A radio whip, 176 mm tall, has to stand upright on a boom at the rear of a robot. Its base has an M8 stud 24 mm long, and below the stud the plug and bend of a 4 mm coaxial lead need 40 mm of height that can be reached by hand. The lead comes up through the boom, which is flat there and 12 mm thick, with a 10 mm upright hole and an M4 set screw from its end. A branch may drag on the whip's tip with 20 N. The whip must not unscrew itself on rough ground. Production is 100 a year.

The lead has to reach the stud from below and still be open to the fingers, so the holder is a C: two jaws of 13 mm joined by a back 9 mm thick. I mill it from 6061. The whip screws into the upper jaw, and its stud comes out 11 mm below. The throat is 53 mm high, so 42 mm remain for plug and lead.

Underneath, a 16 mm neck stands on the boom, and a pin of 9.96 mm fills the boom's hole. A 5.5 mm bore through the pin and the lower jaw passes the lead. The pin is the weakest section: 20 N at 261 mm gives 5.2 N m, and over 88 mm³ that is 59 MPa, well under the alloy's yield. An M3 screw in the upper jaw bears on the stud and locks it.

The part in FreeCAD (millimetres):

```python
"""Antenna holder. A C that leaves room for the coaxial plug under the whip."""

import FreeCAD as App
import Part
from FreeCAD import Vector

LEAD_IN = 0.4
PLAY = 0.04
BOOM_T = 12
HOLDER_H, HOLDER_W, HOLDER_JAW, HOLDER_BACK, HOLDER_FRONT, HOLDER_THROAT, HOLDER_NECK, HOLDER_PIN = 79, 20, 13, 17, 16, 8, (16, 6), 10
WHIP_THREAD, WHIP_LOCK = 8, (0, HOLDER_H - 7)


def block(x0, x1, y0, y1, z0, z1):
    return Part.makeBox(x1 - x0, y1 - y0, z1 - z0, Vector(x0, y0, z0))


def disc(d, z0, z1):
    return Part.makeCylinder(d / 2, z1 - z0, Vector(0, 0, z0))


half, (neck, neck_l) = HOLDER_W / 2, HOLDER_NECK

holder = block(-HOLDER_FRONT, HOLDER_BACK, -half, half, 0, HOLDER_H)
for x, r in ((-HOLDER_FRONT, 3), (HOLDER_BACK, 8)):
    corners = [e for e in holder.Edges
               if abs(e.Length - HOLDER_H) < 0.01
               and all(abs(v.X - x) < 0.01 for v in e.Vertexes)]
    holder = holder.makeFillet(r, corners)
holder = holder.cut(block(-HOLDER_FRONT, HOLDER_THROAT, -half, half, HOLDER_JAW, HOLDER_H - HOLDER_JAW))

pin = disc(HOLDER_PIN - PLAY, -neck_l - BOOM_T, -neck_l)
pin = pin.makeChamfer(LEAD_IN, [e for e in pin.Edges if abs(e.CenterOfMass.z + neck_l + BOOM_T) < 0.01])
holder = holder.multiFuse([disc(neck, -neck_l, 0), pin]).removeSplitter()

holder = holder.cut(disc(5.5, -neck_l - BOOM_T, HOLDER_JAW))
holder = holder.cut(disc(WHIP_THREAD, HOLDER_H - HOLDER_JAW, HOLDER_H))
holder = holder.cut(Part.makeCylinder(3 / 2, HOLDER_BACK - 2, Vector(HOLDER_BACK, *WHIP_LOCK), Vector(-1, 0, 0)))  # its screw locks the whip

result = holder.removeSplitter()
Part.show(result)
```
